A robot's lift motor hangs from a small plate above the chassis, and three of these hold that plate up.

- Distance between the base plate's top and the motor plate's underside: 178 mm.
- Both plates are 10 mm thick, with two countersunk M6 holes 27 mm apart that open away from this part.
- Two Ø4 dowels, 9 mm apart on the same line, stand 5 mm out of the base plate.
- Two of the three stand on strips 38 and 39 mm wide between windows in the base.
- At stall the lift chain pulls the motor plate sideways with 1 kN. On the way down the pull runs along the line of the holes of two of the three, but close to one of them, which takes 860 N at the top. On the way up it runs at about 45° to that line, and the third, which stands crosswise to the other two, takes 715 N along the line of its own holes.
- Thirty a year, all alike.

Each leg takes its main load along the line of its holes, so the section can be wide that way and thin the other. Flat bar of 45 × 12 mm in 6061-T6 does it, and the 12 mm side fits the narrow strips with room to spare.

Taken as a cantilever, 860 N × 178 mm = 153 N m on a section modulus of 4,050 mm³, less 12% for the holes in the foot, gives 43 MPa, where 6061-T6 yields at about 240.

The bar is faced to 178 mm, since three equal lengths keep the motor plate level. Each end has two M6 threads 17 mm deep, 27 mm apart, for screws that come through the plates. Two Ø4.1 holes in the foot slip over the dowels, so the leg stands at the right angle before its screws are tightened.

CAD program (FreeCAD, mm):

```python
"""Motor leg."""

from math import cos, radians, sin

import FreeCAD as App
import Part
from FreeCAD import Vector

PITCH = {2.5: 0.45, 3: 0.5, 4: 0.7, 5: 0.8, 6: 1.0, 8: 1.25, 10: 1.5}  # ISO metric coarse
TAP_DRILL = {2.5: 2.05, 3: 2.5, 4: 3.3, 5: 4.2, 6: 5.0, 8: 6.8, 10: 8.5}
LEAD_IN = 0.5
DOWEL_PITCH = 9
DOWEL_PROUD = 5
DOWEL_HOLE = 4.1
GROUND_GAP, BASE_T = 30, 10
FLOOR = GROUND_GAP + BASE_T
MOUNT_Z = 218
LEG_T = 12
LEG_W = 45
LEG_HOLES = 27
UPWARD, DOWNWARD = Vector(0, 0, 1), Vector(0, 0, -1)


def ring_of(pcd, count, start=0):
    return [(pcd / 2 * cos(radians(start + k * 360 / count)), pcd / 2 * sin(radians(start + k * 360 / count))) for k in range(count)]


def on(z, points):
    """Places that look up at height z, each with its drilling direction."""
    return [(Vector(x, y, z), DOWNWARD) for x, y in points]


def under(z, points):
    """Places that look down at height z, each with its drilling direction."""
    return [(Vector(x, y, z), UPWARD) for x, y in points]


def tapped(size, depth, point, direction):
    """A blind thread, drilled two pitches deeper."""
    thread = Part.makeCylinder(size / 2, depth, point, direction)
    drill = Part.makeCylinder(TAP_DRILL[size] / 2, depth + 2 * PITCH[size], point, direction)
    return thread.fuse(drill)


def lead_in(d, point, direction):
    """The chamfer at a bore's mouth."""
    return Part.makeCone(d / 2 + LEAD_IN, d / 2 - LEAD_IN, 2 * LEAD_IN, point, direction)


def dowel_hole(point, direction):
    """A slip fit in a bar's foot."""
    bore = Part.makeCylinder(DOWEL_HOLE / 2, DOWEL_PROUD + 1, point, direction)
    return bore.fuse(lead_in(DOWEL_HOLE, point, direction))


leg = Part.makeBox(LEG_W, LEG_T, MOUNT_Z - FLOOR, Vector(-LEG_W / 2, -LEG_T / 2, 0))
for point, direction in on(MOUNT_Z - FLOOR, ring_of(LEG_HOLES, 2)) + under(0, ring_of(LEG_HOLES, 2)):
    leg = leg.cut(tapped(6, 17, point, direction))
for point, direction in under(0, ring_of(DOWEL_PITCH, 2)):
    leg = leg.cut(dowel_hole(point, direction))

result = leg.removeSplitter()
Part.show(result)
```
